A toy quadcopter needs a body that covers its electronics and guards its propellers when it flies into walls and furniture. The origin is midway between the rotors at the body's lower edge, x ahead, sizes in mm.

What it has to suit:
- four propellers of 57 diameter at (±44, ±44), with blades sweeping from 5.9 to 8.7 above the origin; the body must lift off over them;
- a frame below with cups for round bosses of 3 diameter at (±5, ±25), and 1.4 screws that rise 3.5 above the origin;
- a 28 x 26 circuit board in the middle, with plugs up to 12.5 high and wire loops up to 17.5;
- the board's wire aerial, which runs straight back over the middle line to x = -37.4, up to 13.4 high;
- two 3 mm lamps with 3.8 flanges that shine forward from the nose, and their wires.

It must stay within 200 x 200 and 29 high, and be as light as possible. An upright wall must touch it before any blade. Yearly need: 50,000.

One piece does both jobs: a vaulted deck with four openings, and a dome over the board. I injection mould it in PP, which gives under a knock without chipping and is light. The wall is 0.9 mm.

Each opening has a radius of 37.3 mm at the foot, 8.8 mm clear of the blade tips and about 7 mm beside the dome, so the propellers pass through when the body is lifted. The rings reach 42 mm from the rotor axes, which keeps a wall 13.5 mm from the tips. Their free arcs are only 5 mm high to save weight, so the blades turn just above them; they stop walls, not a finger from above.

The body is open below. With 4 degrees of draft in the openings and 5 on the rings, two mould halves release it. They also shut on each other inside the lamp seats, 3.15 mm wide and tilted up 35 degrees, so these need no slide. Two sprung fingers hold each lamp from behind, and combs under the nose take the wires.

The part in build123d (millimetres):

```python
"""Shell."""

import functools
import math
from build123d import *

ROTOR_XY = 44  # each rotor axis from the two centre planes
ARMS = [(45, 18, -1), (-45, 36, 1), (-135, 115, -1), (135, 78, 1)]
QUADRANTS = [(1, 1), (1, -1), (-1, -1), (-1, 1)]
LEAD_IN = 0.3
ON_BASE = (Align.CENTER, Align.CENTER, Align.MIN)
HANGING = (Align.CENTER, Align.CENTER, Align.MAX)
SHELL_WALL = 0.9
OPENING_R, OPENING_DRAFT, OPENING_EDGE = 37.3, 4, 0.5
RING_R, RING_H, RING_SHOULDER, RING_DRAFT = 42, 5, 2.6, 5
DECK_R = 88
DECK_VAULT = [(0, 8.4), (28, 8.3), (50, 8), (67, 7.2), (76, 6.4), (84.5, 5.3)]  # radius, height
DECK_SHOULDER = (86.9, 3)
BUMPER_LENGTH, BUMPER_R, BUMPER_STEP_Y, BUMPER_Y, BUMPER_H = 46, 106, 82.4, 86, 4.9
DOME = [(-66, 3), (-63, 7), (-56, 10.6), (-45, 14.9), (-33, 18.4), (-21, 20.8), (-7, 22.4), (7, 21.9), (19, 19.8),
        (27, 17.5), (33, 14.3), (38, 10.3), (41, 6.8), (42.5, 3)]  # x, radius about the x axis
TAIL_FLANK = [(-56, 8.7), (-30, 11.5), (-13.5, 22)]  # three points of each arc along which an opening trims the dome
NOSE_FLANK = [(40, 6.9), (27, 12.3), (14, 21.6)]
FLANK_DRAFT, FLANK_EDGE = 3, 1.6
CANOPY = [(-13, 7), (-10, 12.6), (2, 12.8), (4, 14), (11, 13.8), (17, 11.6), (27, 8), (33, 4.4)]  # left half of the sunk panel
TAIL_PANEL = [(-52, 5), (-44, 5.3), (-36, 6.7), (-29, 9), (-22, 12.4), (-16.5, 16.2), (-15, 15.6)]  # left half of the raised panel
PANEL_STEP = 0.4
FIN_PITCH, FIN_SPLAY = 14.5, 7
FIN = [(71, 5.3, 5, 0.7, 1), (74.5, 5.2, 6, 1.7, 2.3), (79, 4.8, 8, 2.1, 3), (82.8, 4.3, 15, 2.2, 3),
       (85.4, 3.2, 45, 2.1, 2.9), (86.5, 1.4, 75, 2.1, 2.7), (86.7, -1, 90, 2.2, 2.8)]  # radius, height, lean, half width, rise
LAMP_Y, LAMP_X, LAMP_Z, LAMP_TILT = 7, 71.2, 3.2, 35  # front face of the lamp's flange
LAMP_SEAT_D, LAMP_SEAT_L, LAMP_POCKET_D = 3.15, 1.5, 4  # for a T-1 (3 mm) lamp
CLIP_X, CLIP_Y, CLIP_Z, CLIP_L, CLIP_T = 69.7, 1.55, 1.2, 1.4, 0.7  # two fingers spring in behind each lamp's flange
LAMP_HOOD_D = 5.6
SCOOP_X, SCOOP_Z, SCOOP_FALL = 74, 6.9, 6.5  # its widest place, and the slope of its axis
SCOOP_R, SCOOP_BACK, SCOOP_FRONT = 3.4, 5.8, 13.5
PIP_RING_R, PIP_RING_ANGLE = 39, 50
PIPS = [(52.5, 0), (-65, 0), (1, 27.5), (1, -27.5)]
PIP_DISH_R, PIP_DEPTH, PIP_D = 3, 0.2, 0.8
SHELL_SCREW_X, SHELL_SCREW_Y = 5, 25
SHELL_BOSS_D = 3
WIRE_COMB_X, WIRE_COMB_Z, WIRE_COMB_SLOT = (47, 58), 4.4, 1.1  # lamp wires wedge in these
LAMP_H = 4.3
PILOT_14 = 1.1


def deck_height(x, y):
    """Top of the vaulted deck over a point of the plan."""
    r = math.hypot(x, y)
    (r0, z0), (r1, z1) = next(pair for pair in zip(DECK_VAULT, DECK_VAULT[1:]) if r <= pair[1][0])
    return z0 + (z1 - z0) * (r - r0) / (r1 - r0)


def drafted_bore(radius, draft, centre, low=-30, high=30):
    """A cone that has this radius at z = 0 and opens upward."""
    slope = math.tan(math.radians(draft))
    away = math.degrees(math.atan2(centre[1], centre[0]))
    cone = Solid.make_cone(radius + low * slope, radius + high * slope, high - low)
    return cone.moved(Location((*centre, low), (0, 0, away)))


def saucer(inset):
    """The vaulted deck, a disc with a rounded shoulder. Inset, here and below, is the depth under the outer skin."""
    vault = [(r - inset * r / DECK_R / 3, z - inset) for r, z in DECK_VAULT]
    with BuildPart(mode=Mode.PRIVATE) as deck:
        with BuildSketch(Plane.XZ):
            with BuildLine():
                Spline(vault, tangents=[(1, 0), (1, -0.15)])
                ThreePointArc(vault[-1], (DECK_SHOULDER[0] - 0.9 * inset, DECK_SHOULDER[1] - 0.45 * inset), (DECK_R - inset, 0))
                Polyline((DECK_R - inset, 0), (0, 0), vault[0])
            make_face()
        revolve(axis=Axis.Z)
    return deck.part.rotate(Axis.Z, 45)


def guard_disc(inset):
    """A guard ring before its opening is cut."""
    high, radius = RING_H - inset, RING_R - inset
    with BuildPart(mode=Mode.PRIVATE) as disc:
        Cone(radius, radius - high * math.tan(math.radians(RING_DRAFT)), high, align=ON_BASE)
        fillet(disc.edges().filter_by(GeomType.CIRCLE).sort_by(Axis.Z)[-1], RING_SHOULDER - inset)
    return disc.part


def bumper_recess(inset):
    """What is taken off the left shoulder between its two ribs."""
    shift = BUMPER_R - BUMPER_Y
    step, foot, high = BUMPER_STEP_Y + shift - inset, BUMPER_R - inset, BUMPER_H - inset
    with BuildPart(mode=Mode.PRIVATE) as recess:
        with BuildSketch(Plane.XZ):
            with BuildLine():
                RadiusArc((step, high), (foot, 0), 1.15 * high + inset)
                Polyline((foot, 0), (foot, -1), (foot + 6, -1), (foot + 6, 10), (step - 0.5, 10), (step, high))
            make_face()
        revolve(axis=Axis.Z, revolution_arc=180)
        with Locations((0, BUMPER_R, 0)):
            Wedge(BUMPER_LENGTH + 2 * inset - 1, 30, 30, -1, 0, BUMPER_LENGTH + 2 * inset, 30, rotation=(90, 0, 0), mode=Mode.INTERSECT)
    return recess.part.moved(Location((0, -shift, 0)))


@functools.cache
def spindle(inset):
    """The dome's body of revolution."""
    with BuildPart(mode=Mode.PRIVATE) as body:
        with BuildSketch(Plane((0, 0, 0), (1, 0, 0), (0, 1, 0))):
            with BuildLine():
                line = Edge.make_spline([Vector(*p) for p in DOME])
                spots = [line.param_at_point(p) for p in DOME]
                ridge = [line @ u + (line % u).cross(Vector(0, 0, 1)) * inset for u in spots]
                Spline(ridge)
                Polyline(ridge[-1], (ridge[-1].X, 0), (ridge[0].X, 0), ridge[0])
            make_face()
        revolve(axis=Axis.X)
    return body.part


def panel_prism(half, grow):
    with BuildPart(mode=Mode.PRIVATE) as prism:
        with BuildSketch(Plane.XY.offset(RING_H)):
            Polygon(*[(x, -y) for x, y in half], *half[::-1], align=None)
            if grow:
                offset(amount=grow, kind=Kind.INTERSECTION)
        extrude(amount=25)
    return prism.part


def dome(inset):
    """The spindle, trimmed by the four openings, with its sunk canopy and raised tail panel."""
    flanks = [Edge.make_three_point_arc(*[(x, side * y) for x, y in arc]) for arc in (TAIL_FLANK, NOSE_FLANK) for side in (1, -1)]
    with BuildPart(mode=Mode.PRIVATE) as body:
        add(spindle(inset))
        add([drafted_bore(arc.radius + inset, FLANK_DRAFT, tuple(arc.arc_center)[:2]) for arc in flanks], mode=Mode.SUBTRACT)
        fillet([edge for face in body.faces().filter_by(GeomType.CONE) for edge in face.edges()], FLANK_EDGE - inset)
        split(bisect_by=Plane.XY)
        add(panel_prism(CANOPY, inset) - spindle(inset + PANEL_STEP), mode=Mode.SUBTRACT)
        if not inset:
            add(panel_prism(TAIL_PANEL, 0) & spindle(-PANEL_STEP))
    return body.part


def fin(inset, side):
    """A tail fin, which runs over the shoulder to the rim."""
    with BuildPart(mode=Mode.PRIVATE) as ridge:
        for r, z, lean, half, rise in FIN[bool(inset):]:
            out = Vector(-math.sin(math.radians(lean)), 0, math.cos(math.radians(lean)))
            with BuildSketch(Plane((-r, 0, z), (0, 1, 0), Vector(0, 1, 0).cross(out))):
                with BuildLine():
                    arch = EllipticalCenterArc((0, 0), half - inset, rise - inset, start_angle=0, arc_size=180)
                    Line(arch @ 1, arch @ 0)
                make_face()
        loft()
        split(bisect_by=Plane.XY)
    around = math.degrees(math.asin(FIN_PITCH / DECK_R))
    return ridge.part.rotate(Axis.Z, -side * around).rotate(Axis((-DECK_R * math.cos(math.radians(around)), side * FIN_PITCH, 0), (0, 0, 1)), side * (around - FIN_SPLAY))


def scoop(inset, side):
    """The teardrop hollow in front of a lamp."""
    with BuildPart(mode=Mode.PRIVATE) as hollow:
        with BuildSketch(Plane.XZ):
            with BuildLine():
                front = EllipticalCenterArc((0, 0), SCOOP_FRONT + inset, SCOOP_R + inset, start_angle=0, arc_size=90)
                back = EllipticalCenterArc((0, 0), SCOOP_BACK + inset, SCOOP_R + inset, start_angle=90, arc_size=90)
                Line(back @ 1, front @ 0)
            make_face()
        revolve(axis=Axis.X)
    return hollow.part.moved(Location((SCOOP_X, side * LAMP_Y, SCOOP_Z), (0, SCOOP_FALL, 0)))


def lamp_place(side):
    """Front face of a lamp's flange in the shell, z along the beam."""
    return Location((LAMP_X, side * LAMP_Y, LAMP_Z), (0, 90 - LAMP_TILT, 0))


LAMP_SHUT_X = LAMP_X + LAMP_SEAT_L / 2 * math.cos(math.radians(LAMP_TILT))


def lamp_window(side):
    """A lamp's seat, relieved below behind its middle and above ahead of it, so that the mould's two halves form it."""
    shut_z = LAMP_Z + LAMP_SEAT_L / 2 * math.sin(math.radians(LAMP_TILT))
    with BuildPart(mode=Mode.PRIVATE) as window:
        with Locations(lamp_place(side)):
            Cylinder(LAMP_SEAT_D / 2, LAMP_H + 1, align=ON_BASE)
        with Locations((LAMP_SHUT_X, side * LAMP_Y, shut_z)):
            Box(1, LAMP_SEAT_D - 0.06, 2, align=(Align.MAX, Align.CENTER, Align.MAX))
            Box(1, LAMP_SEAT_D - 0.06, 2, align=(Align.MIN, Align.CENTER, Align.MIN))
    return window.part


def guard_body(inset):
    """Deck, rings and dome as one solid."""
    with BuildPart(mode=Mode.PRIVATE) as body:
        add(saucer(inset))
        recess = bumper_recess(inset)
        add([recess, recess.rotate(Axis.Z, 180)], mode=Mode.SUBTRACT)
        add([guard_disc(inset).moved(Location((sx * ROTOR_XY, sy * ROTOR_XY, 0), (0, 0, heading + 180)))
             for (sx, sy), (heading, _, _) in zip(QUADRANTS, ARMS)])
        add([drafted_bore(OPENING_R + inset, OPENING_DRAFT, (sx * ROTOR_XY, sy * ROTOR_XY)) for sx, sy in QUADRANTS], mode=Mode.SUBTRACT)
        if not inset:
            walls = body.faces().filter_by(GeomType.CONE).sort_by(SortBy.AREA)[-4:]
            fillet([edge for wall in walls for edge in wall.edges() if edge.bounding_box().min.Z > RING_H / 2], OPENING_EDGE)
        add(dome(inset))
        for side in (1, 0, -1):
            add(fin(inset, side))
        add([scoop(inset, side) for side in (1, -1)], mode=Mode.SUBTRACT)
    return body.part


def pips():
    """Where the small dished pips lie."""
    dx, dy = (PIP_RING_R * f(math.radians(PIP_RING_ANGLE)) for f in (math.cos, math.sin))
    return [(sx * (ROTOR_XY + dx), sy * (ROTOR_XY + dy), RING_H) for sx, sy in QUADRANTS] + [(x, y, deck_height(x, y)) for x, y in PIPS]


@functools.cache
def shell_skin():
    """The outside of the shell, solid."""
    with BuildPart() as skin:
        add(guard_body(0))
        with Locations(*[lamp_place(side) * Location((0, 0, LAMP_SEAT_L)) for side in (1, -1)]):
            Cylinder(LAMP_HOOD_D / 2, LAMP_SEAT_L + 1, align=HANGING)
        with Locations(*[Location((x, y, z + PIP_DISH_R - PIP_DEPTH), (0, 90, 0)) for x, y, z in pips()]):
            Sphere(PIP_DISH_R, mode=Mode.SUBTRACT)
        with Locations(*pips()):
            Cylinder(PIP_D / 2, 2 * PIP_DEPTH, align=HANGING)
    return skin.part


@functools.cache
def shell_room():
    """The hollow under the shell, round its bosses, lamp seats and wire combs."""
    with BuildPart() as room:
        add(guard_body(SHELL_WALL))
        # screw bosses
        with Locations(*[(sx * SHELL_SCREW_X, sy * SHELL_SCREW_Y) for sx, sy in QUADRANTS]):
            Cone(SHELL_BOSS_D / 2, SHELL_BOSS_D / 2 + 0.1, 8, align=ON_BASE, mode=Mode.SUBTRACT)
            Cylinder(PILOT_14 / 2, 7, align=ON_BASE)
            Cone(PILOT_14 / 2 + LEAD_IN, PILOT_14 / 2, LEAD_IN, align=ON_BASE)
        # lamp seats, each ahead of a pocket for the lamp's flange
        with Locations(*[lamp_place(side) for side in (1, -1)]):
            Cylinder(LAMP_POCKET_D / 2 + 0.4, 3.5, align=ON_BASE, mode=Mode.SUBTRACT)
            Cylinder(LAMP_POCKET_D / 2, 2.5, align=HANGING)
        for side in (1, -1):
            with BuildSketch(Plane((CLIP_X, side * LAMP_Y, CLIP_Z))):
                Polygon((0, CLIP_Y), (0, CLIP_Y + CLIP_T), (-CLIP_L, CLIP_Y + CLIP_T + 0.3), (-CLIP_L, CLIP_Y + 0.4), (-0.3, CLIP_Y), align=None)
                mirror(about=Plane.XZ)
            extrude(amount=6, taper=-0.6, mode=Mode.SUBTRACT)
        # wire combs under the nose spine
        with Locations(*[(x, side * (WIRE_COMB_SLOT + SHELL_WALL) / 2, WIRE_COMB_Z) for x in WIRE_COMB_X for side in (1, -1)]):
            Box(2, SHELL_WALL, 4, align=ON_BASE, mode=Mode.SUBTRACT)
    return room.part


with BuildPart() as shell:
    add(shell_skin())
    add(shell_room(), mode=Mode.SUBTRACT)
    add([lamp_window(side) for side in (1, -1)], mode=Mode.SUBTRACT)

result = shell.part
```
